On the tail of a motor shaft, this part passes a lock nut's clamping force from the resolver's rotor to a ball bearing. Datum: the bearing's rear face.

- The resolver's rotor starts 5 mm behind the datum. Its end face is 20 mm across with a 9.52 mm bore.
- The shaft is 12.01 mm for the first 3 mm, then smaller.
- On the bearing, only the inner ring may be touched. Its face ends at 16.8 mm diameter, and a seal follows.
- A fixed wall with a 22 mm opening surrounds the part.
- It turns at 4,000 rpm.
- 1,000 needed yearly.

The length is set at 5 mm, and the two end faces matter most, since they square the resolver's rotor to the shaft. So this is a plain ring, turned and bored from bar, parted off and faced to length. I use 303 stainless: it cuts cleanly and needs no plating that would add to the length.

The outside is 16 mm. That keeps the ring 0.4 mm inside the edge of the bearing's inner ring, off the seal, and 3 mm from the fixed wall. The bore is 12.1 mm, so the ring slides over the 12.01 mm seat and is still centred by it. What remains is a wall of almost 2 mm to carry the nut's force. The edges are broken by 0.3 mm so that no burr tilts a face.

The model, in build123d:

```python
"""Resolver spacer."""

from build123d import *

EDGE = 0.3
REAR_BEARING, REAR_BEARING_AT = (12, 32, 10), 164
RESOLVER_AT = 179
SPACER_D, SPACER_BORE = 16, REAR_BEARING[0] + 0.1
SPACER_AT = REAR_BEARING_AT + REAR_BEARING[2]
SPACER_L = RESOLVER_AT - SPACER_AT


def half_section(points):
    """A sketch of (radius, z) corners, to revolve about z."""
    with BuildSketch(Plane.XZ) as section:
        Polygon(*points, align=None)
    return section.sketch


def tube_section(bore, outside, length, edge=EDGE):
    r, R = bore / 2, outside / 2
    return [(r + edge, 0), (R - edge, 0), (R, edge), (R, length - edge), (R - edge, length), (r + edge, length), (r, length - edge), (r, edge)]


with BuildPart() as spacer:
    revolve(half_section(tube_section(SPACER_BORE, SPACER_D, SPACER_L)), Axis.Z)

result = spacer.part
```
